- Keeps a suspension pivot pin from turning or creeping out; it must come off with a hand tool.
- The pin is 25 mm in diameter and stands out of a flat steel pad. Datum: pin axis, pad face.
- A slot across one side of the pin starts at the pad's face. It is 5.2 mm wide, and its flat floor lies 7.9 mm from the axis.
- The pad has two M5 threads 18 mm from the axis, 12 mm to either side. It reaches 30 mm from the axis on that side and 22 mm to either side.
- Dry bushes drag the pin round with up to 3 N m as the suspension swings. There is no steady end load.
- Indoor air, floor dust, occasional damp.
- 480 a year.

A flat plate that reaches into the slot blocks both movements at once, so nothing more than a laser-cut strip of mild steel is needed. It is zinc-plated against damp.

At 5 mm thick it has 0.2 mm of play endwise. Hot-rolled sheet won't do for this: it may be 0.24 mm over its 5 mm, and then doesn't enter the slot. The strip must be bright-drawn flat steel, which is never over its nominal thickness; the zinc adds less than 0.03 mm. Its inner edge lies 8 mm from the axis, 0.1 mm off the slot's floor, and overlaps the pin by about 4.5 mm. At that depth the pin is 19 mm across. The plate is 40 mm long, so it spans the whole flat and leaves room for both screws. When the pin tries to turn, the flat's end presses on the edge with about 3,000/9.6 = 310 N, which is little for two M5 screws.

The width of 20 mm puts the 5.5 mm holes on the plate's centre line. Corners are rounded by 3 mm.

CAD program (CadQuery, mm):

```python
"""Keeper plate."""

import cadquery as cq

ENDS = (-1, 1)  # to either side of the pin's axis
CLEAR = {3: 3.4, 4: 4.5, 5: 5.5, 6: 6.6, 8: 9, 10: 11}
KEEPER = (20, 40, 5)
KEEPER_EDGE = 8
KEEPER_SCREWS = [(KEEPER_EDGE + KEEPER[0] / 2, e * 12) for e in ENDS]

result = (
    cq.Workplane("XY")
    .box(*KEEPER, centered=(False, True, False))
    .translate((KEEPER_EDGE, 0, 0))
    .edges("|Z")
    .fillet(3)
    .cut(cq.Workplane("XY").pushPoints(KEEPER_SCREWS).circle(CLEAR[5] / 2).extrude(KEEPER[2]))
)
```
